A lid on a robot's end housing needs support near its outer corners, where it is also locked down.

The post stands between two parallel faces, 104 mm apart: a 4 mm steel shelf below and a 4 mm aluminium lid above. Both have a 9 mm hole on the post's axis. The screw from below and the lid's bolt from above are M8 x 16. The lid comes off often for service, and the post must stay upright and tight when its bolt is turned. With the lid off, a hand tool can reach the post from the side.

Allow for 500 N on one post when somebody leans on the lid. Dry indoor air. 800 a year.

Everything acts along one axis, so a plain round bar does the job: 16 mm free-cutting steel, sawn, faced to 104 mm and zinc plated. It needs no turning along its length.

Both ends have M8 threads 16 mm deep. The screws reach 12 mm into them through the 4 mm sheets, so neither bottoms. Round the 9 mm holes, a 16 mm end leaves about 113 mm² of face after its chamfer, which 500 N presses with 4.4 MPa. That also suits the aluminium lid.

A round post would turn with its screw. A 4 mm cross hole, 64 mm above the shelf, takes a tommy bar that holds the post while the lower screw is tightened. The hole lies well clear of both threads, which end about 20 mm from the faces with their core holes.

CAD program (FreeCAD, mm):

```python
"""Lid post. z counts from the floor: the shelf's top is at 182, the lid's underside at 286."""

import FreeCAD as App
import Part
from FreeCAD import Vector

HEIGHT = 290
COVER_T = 3
STRIP_Z = 181
HATCH_Z = 246
DECK_T = 4
DECK_UNDER = HEIGHT - DECK_T
FRAME_TOP = STRIP_Z - COVER_T
SHELF_T = 4
SHELF_TOP = FRAME_TOP + SHELF_T
POST_D = 16
EDGE = 0.5
PITCH = {3: 0.5, 4: 0.7, 5: 0.8, 6: 1, 8: 1.25, 10: 1.5, 12: 1.75}
UP = Vector(0, 0, 1)
DOWN = Vector(0, 0, -1)


def bore(place, direction, d, depth):
    return Part.makeCylinder(d / 2, depth, place, direction)


def tapped(place, direction, d, depth):
    """A blind thread, with its core hole three pitches deeper."""
    return [
        bore(place, direction, d, depth),
        bore(place, direction, d - PITCH[d], depth + 3 * PITCH[d]),
    ]


post = Part.makeCylinder(POST_D / 2, DECK_UNDER - SHELF_TOP, Vector(0, 0, SHELF_TOP))
rims = [e for e in post.Edges if isinstance(e.Curve, Part.Circle)]
post = post.makeChamfer(EDGE, rims)

holes = tapped(Vector(0, 0, DECK_UNDER), DOWN, 8, 16)
holes += tapped(Vector(0, 0, SHELF_TOP), UP, 8, 16)
holes.append(bore(Vector(-POST_D / 2 - 1, 0, HATCH_Z), Vector(1, 0, 0), 4, POST_D + 2))  # for the tommy bar
for hole in holes:
    post = post.cut(hole)

result = post.removeSplitter()
Part.show(result)
```
